- Protects the cables of a robot arm where they pass through a hollow steel journal at the shoulder joint. 300 a year.
- Journal, measured from its outer face: bore Ø92, ending 35.5 mm inward. Both rims are bare steel edges.
- The outer face has three M3 threads on a Ø102 circle. Further out are M4 button heads, Ø7.6, on a Ø139 circle.
- Inside, a motor's tail with cables tied round it turns through 232° relative to the journal. Cables and tie reach 42 mm from the axis.
- Outside the journal the cables bend away over the rim and rub on it at every stroke.
- No screw head may stand in their way.

The cables need something smooth over the bore and both rims, and there are only 4 mm between them and the steel. I turn a flanged bush from acetal, which is kind to cable jackets and needs no grease.

The bore is Ø88, which leaves 2 mm outside the cables. The outside is Ø91.6, so the wall is 1.8 mm and there is 0.2 mm all round for the plastic to swell. The bush runs 1 mm past the journal's inner end, so the cables never meet that edge.

The flange is Ø113.6 and 3.5 mm thick. It covers the outer rim and stays almost 9 mm inside the ring of M4 heads. Its mouth is bevelled in two steps where the cables bend.

Three M3 button screws hold it. Their heads are 1.65 mm high and lie in counterbores 1.8 mm deep, below the surface.

CAD program (FreeCAD, mm):

```python
"""J2 liner. The journal's outer face lies at z = 5, and z points outward."""

import math
import FreeCAD as App
import Part
from FreeCAD import Vector

CLEAR = {3: 3.4, 4: 4.5, 5: 5.5, 6: 6.6}

JOURNAL2_CLIP = 2.5
JOURNAL2_BORE = 92


def polar(r, angle):
    return r * math.cos(math.radians(angle)), r * math.sin(math.radians(angle))


def ring(z, pcd, count, start=None):
    """A bolt circle; by default no screw lies on the middle line."""
    start = 180 / count if start is None else start
    return [Vector(*polar(pcd / 2, start + 360 * k / count), z) for k in range(count)]


JOURNAL2_Y = 78
JOURNAL2_T = 5
BEARING2_Y = 53


def turned(*profile):
    """A solid about z from (radius, z) corners."""
    points = [Vector(r, 0, z) for r, z in profile]
    face = Part.Face(Part.makePolygon(points + points[:1]))
    return face.revolve(Vector(0, 0, 0), Vector(0, 0, 1), 360)


LINER_WALL, LINER_PLAY, LIP, LIP_SEAT = 2, 0.4, 3.5, 1.7  # a liner slips into its journal, with room to swell, and is held by screws


def liner_screws(journal_bore, z):
    return ring(z, journal_bore + 10, 3, 90)


SPINDLE2_END = BEARING2_Y - JOURNAL2_Y - JOURNAL2_CLIP - 3


def liner(journal_bore, spindle_end, top):
    """An acetal bush that covers a journal's bore and both its rims."""
    end = spindle_end - 1
    r, bore, lip = (journal_bore - LINER_PLAY) / 2, journal_bore / 2 - LINER_WALL, top + LIP
    return [(bore + 0.8, end), (r - 0.3, end), (r, end + 0.6), (r, top), (r + 11, top), (r + 11, lip - 1), (r + 10, lip), (bore + 2.6, lip),
            (bore + 0.8, lip - 0.8), (bore, lip - 2.6), (bore, end + 1)]


def liner_cuts(journal_bore, top):
    """The heads lie sunk, out of the harness's way."""
    down = Vector(0, 0, -1)
    tools = []
    for place in liner_screws(journal_bore, top + LIP):
        tools.append(Part.makeCylinder(6.5 / 2, LIP - LIP_SEAT, place, down))
        tools.append(Part.makeCylinder(CLEAR[3] / 2, LIP + 1, place, down))
    return tools


piece = turned(*liner(JOURNAL2_BORE, SPINDLE2_END, JOURNAL2_T))
for tool in liner_cuts(JOURNAL2_BORE, JOURNAL2_T):
    piece = piece.cut(tool)

result = piece.removeSplitter()
Part.show(result)
```
